One jaw of an underwater gripper is made of two parallel plastic plates, 6 mm thick, and two of these parts hold them apart. Taking the plane midway between the plates as datum, their inner faces lie 15 mm to each side, and each plate has a 3.2 mm hole on the part's axis. The other jaw closes between the plates and comes within 8.5 mm of that axis, so the part must stay inside this. An off-centre object can put the whole grip, about 160 N, on one plate, and the pair should still move as one. It is used in sea water and grit; 600 are needed a year.

A round bar, 30 mm long and threaded at both ends, holds both plates with ordinary screws and can be taken apart when a plate wears. I use drawn 6061 bar, faced and tapped on the lathe, then anodised.

At 7 mm across it stays 5 mm clear of the other jaw. Round the M3 thread there is 2 mm of metal. Each end gives the soft plate a ring of about 24 mm² to seat on, after a 0.3 mm chamfer, and that squared-off seat helps to keep the plates parallel when only one is loaded.

The threads are 7 mm deep. An M3 × 12 screw with a 0.5 mm washer goes through the 6 mm plate and enters by 5.5 mm, so it clamps before it bottoms. Both ends are the same, so it cannot be fitted the wrong way round.

The model, in FreeCAD:

```python
"""Long spacer."""

import FreeCAD as App
import Part
from FreeCAD import Vector

PITCH = {2: 0.4, 2.5: 0.45, 3: 0.5, 4: 0.7, 5: 0.8, 6: 1, 8: 1.25}
JAW_OUTER = 15
SPACER_D = 7
SIDES = (-1, 1)


def tapped(shape, places, d, depth):
    """Blind threads, with the tap drill three pitches deeper."""
    for point, way in places:
        shape = shape.cut(Part.makeCylinder(d / 2, depth, point, -way))
        shape = shape.cut(Part.makeCylinder((d - PITCH[d]) / 2, depth + 3 * PITCH[d], point, -way))
    return shape


SPACER_THREAD = 7


def make_long_spacer():
    spacer = Part.makeCylinder(SPACER_D / 2, 2 * JAW_OUTER, Vector(0, 0, -JAW_OUTER))
    rims = [e for e in spacer.Edges if isinstance(e.Curve, Part.Circle)]
    spacer = spacer.makeChamfer(0.3, rims)
    return tapped(spacer, [(Vector(0, 0, s * JAW_OUTER), Vector(0, 0, s)) for s in SIDES], 3, SPACER_THREAD)


result = make_long_spacer()
Part.show(result)
```
